- Upper half of a clamp that keeps two butted tubes in line, in the brace ring round a drone's arms.
- Datum: the joint's middle, on the tubes' axis; x along it, z up.
- Tubes: 70 mm outside, 1 mm wall, with a 2 mm shim between them. They are free for 250 mm each way.
- Lower half: its flat stops 0.5 mm below the axis, with M5 threads at x = 0 and ±58, y = ±41.
- The shim carries the ring's 10.5 kN of compression. The clamp resists bending and vibration, and holds the tubes together when the ring is slack.
- It must come off with the ring in place.
- Outdoors beside the body; 40 a year.

Forty a year don't justify a die or a pattern, so the clamp is milled from 6061-T6. Its section is the same over the whole 156 mm length and is cut from the ends.

The seat is a half bore of 70 mm. Its flat stops 0.5 mm above the axis, which leaves 1 mm between the halves: the screws pull on the tubes before the halves can meet.

Outside, flat flanks follow the bore and leave about 4 mm at the crown and along the slopes. The sides thicken to 12 mm, where the screws pass. A full rectangular block would add weight and no grip.

Six M5 screws go in from above, in 9.5 mm counterbores cut into the slopes down to z = 8, so each head has a flat seat. The outer pairs lie 20 mm from the ends and spread the grip over 77 mm of each tube.

The part in build123d (millimetres):

```python
"""Coupling top."""

from functools import cache
from build123d import *

RING_TUBE_D = 70
COUPLING_L, COUPLING_GAP, COUPLING_SEAT = 156, 0.5, 8
COUPLING_SECTION = ((47, 6), (18, 39))
COUPLING_SCREWS = [(x, y) for x in (-58, 0, 58) for y in (-41, 41)]


def coupling_section():
    (side, land), (crown, top) = COUPLING_SECTION
    with BuildSketch(Plane.YZ) as sketch:
        Polygon((side, COUPLING_GAP), (side, land), (crown, top), (-crown, top), (-side, land), (-side, COUPLING_GAP), align=None)
        Circle(RING_TUBE_D / 2, mode=Mode.SUBTRACT)
    return sketch.sketch.face()


@cache
def make_coupling_top():
    with BuildPart() as part:
        extrude(coupling_section(), COUPLING_L / 2, both=True)
        with Locations(*[(x, y, COUPLING_SEAT + 20) for x, y in COUPLING_SCREWS]):
            CounterBoreHole(5.5 / 2, 9.5 / 2, 20)
    return part.part


result = make_coupling_top()
```
